We need a plate that centres a 210 mm lathe chuck on an ISO 702-1 A2-6 spindle; 600 a year. Datum: the spindle's face.

**Spindle side:** taper 106.375 at the face, 7° 7' 30" a side, nose 14 high; one 19.05 drive button on 133.4, on the jaws' line. Six M12 bolts pass through from the chuck on the same circle, at 60, 90, 120, 240, 270 and 300°.

**Chuck side:** a 170 H6 recess, 5 deep, with four M6 tapped holes, 12 deep, on 150 at 30, 150, 210 and 330°. A plunger, 113.96 across with 1 mm edge chamfers and two 16.4 slots through its rim, runs back until it strikes the plate, with up to 23 kN when no work is clamped. In its middle a 105 mm ring stands out 2 further.

It turns at up to 4,500 rpm, so balance matters.

The plate is both a precise register and a stop that gets struck, so it is 42CrMo4, turned, hardened and ground. Taper and face are ground in one holding to keep them true to each other.

It is 17 thick. The taper takes 14.5 of that, which clears the 14 mm nose. The last 2.5 opens to 107, so the ring can run 2 past the plunger's end without touching. Outside that opening the plunger lands on about 770 mm², and 23 kN gives 30 MPa.

The rim is 169.98, for 0.02 play in the recess.

The button's pocket is 19.5 across and 9 deep. A second one opposite balances it, and either may take the button.

Four M6 x 20 screws hold the plate to the chuck before mounting. Their counterbores are 7 deep, so the 6 mm heads stay clear of the spindle's face, and 10 mm of thread engages. The six M12 bolts do the real clamping, through 13 mm holes.

The part in OpenSCAD (millimetres):

```openscad
// Back plate.

$fn = 96;

MOUTH = 0.75;
PLAY = 0.04;  // the rim has half of this in the recess, over both sides
BOLT_CIRCLE = 133.4;  // ISO 702-1 A2-6, M12
BOLT_ANGLES = [60, 90, 120, 240, 270, 300];
BOLT_HOLE = 13;
RECESS_D = 170;
NOSE_D = 106.375;  // ISO 702-1 A2-6: 7 deg 7 min 30 s a side, 19.05 button
NOSE_SLOPE = 1 / 8;
BUTTON_D = 19.5;
BUTTON_DEEP = 9;
PLATE_D = RECESS_D - PLAY / 2;
PLATE_T = 17;
PLATE_ROOM_D = 107;
PLATE_ROOM_DEEP = 2.5;
PLATE_CIRCLE = 150;
PLATE_ANGLES = [30, 150, 210, 330];
PLATE_HOLE = 6.6;
PLATE_SEAT = 11;
PLATE_SEAT_DEEP = 7;

eps = 0.01;

module around(circle, angles) {
    for (a = angles)
        translate([circle / 2 * cos(a), circle / 2 * sin(a), 0])
            children();
}

module blank() {
    r = PLATE_D / 2;
    taper = PLATE_T - PLATE_ROOM_DEEP;
    rotate_extrude($fn = 360)
        polygon([
            [NOSE_D / 2 + MOUTH, 0],
            [r - MOUTH, 0],
            [r, MOUTH],
            [r, PLATE_T - MOUTH],
            [r - MOUTH, PLATE_T],
            [PLATE_ROOM_D / 2, PLATE_T],
            [PLATE_ROOM_D / 2, taper],
            [NOSE_D / 2 - taper * NOSE_SLOPE, taper],
            [NOSE_D / 2 - MOUTH * NOSE_SLOPE, MOUTH]
        ]);
}

module plate() {
    difference() {
        blank();
        around(BOLT_CIRCLE, BOLT_ANGLES)
            translate([0, 0, -eps])
                cylinder(d = BOLT_HOLE, h = PLATE_T + 2 * eps);
        // either pocket takes the drive button, and the other balances it
        around(BOLT_CIRCLE, [0, 180])
            translate([0, 0, -eps])
                cylinder(d = BUTTON_D, h = BUTTON_DEEP + eps);
        around(PLATE_CIRCLE, PLATE_ANGLES)
            translate([0, 0, -eps]) {
                cylinder(d = PLATE_HOLE, h = PLATE_T + 2 * eps);
                cylinder(d = PLATE_SEAT, h = PLATE_SEAT_DEEP + eps);
            }
    }
}

plate();
```
